- Holds a stack of two shaft seals in the nose of an underwater thruster, and comes out whenever they are changed, with hand tools.
- Datum: tip face of the nose, which is hard-anodised aluminium.
- Mating thread: M22 × 0.75, from the tip to 3.5 deep, then a relief of 1.1 down to the seals at 4.6 deep. Removable thread lock keeps this part from backing out.
- Outer seal: 20 across, its rim facing this part.
- A chromed sleeve of 12 turns through the middle at 3,000 rpm.
- The propeller's hub, 21 across, turns 1 mm in front of the tip, so nothing may stand proud.
- Load: small; the sea pushes the seals away from this part.
- Sea water, 30 m. Number: 300 a year.

With a hub turning 1 mm away there is no room for a hexagon or a rim, so the part is a plain threaded ring, 4.6 thick and flush with the tip. Two blind holes of 2 mm, 2.5 deep on a radius of 8.4, take a pin spanner. They leave 1.1 of metal toward the bore.

The bore is 12.6, which clears the sleeve by 0.3 all round and still covers the seal's rim fully. Water may pass; this part only holds.

I turn it from 6061 bar and anodise it, because the same metal as the nose makes no galvanic pair in a wet thread. Chamfers of 0.5 start the fine thread without crossing it.

The part in OpenSCAD (millimetres):

```openscad
// Seal retainer. Its origin lies on the axis, in the face toward the seals, with +Z toward the propeller; the nose's tip face is at z = 4.6.
//
// Names that end in _Z are heights above the rear end of the thruster.

$fn = 96;

LEAD_IN = 0.3;
NOSE_TIP_Z = 109;
SEAL_W = 5;
SEAL_Z = 92.4;
SPACER_L = 2;
RETAINER_Z = SEAL_Z + 2 * SEAL_W + SPACER_L;
RETAINER_D = 22;
RETAINER_BORE = 12.6;
PIN_HOLE_D = 2;
PIN_HOLE_DEPTH = 2.5;
PIN_HOLE_R = 8.4;
CHAMFER = 0.5;
eps = 0.01;

// The half section, in which x is the radius and y the height above the retainer's origin.
module retainer_section() {
    bore_r = RETAINER_BORE / 2;
    outer_r = RETAINER_D / 2;
    height = NOSE_TIP_Z - RETAINER_Z;
    polygon([
        [bore_r + LEAD_IN, 0],
        [outer_r - CHAMFER, 0],
        [outer_r, CHAMFER],
        [outer_r, height - CHAMFER],
        [outer_r - CHAMFER, height],
        [bore_r + LEAD_IN, height],
        [bore_r, height - LEAD_IN],
        [bore_r, LEAD_IN]
    ]);
}

module retainer() {
    difference() {
        rotate_extrude() retainer_section();
        for (angle = [0, 180])  // for a pin spanner
            rotate([0, 0, angle])
                translate([PIN_HOLE_R, 0, NOSE_TIP_Z - RETAINER_Z - PIN_HOLE_DEPTH])
                    cylinder(d = PIN_HOLE_D, h = PIN_HOLE_DEPTH + eps);
    }
}

retainer();
```
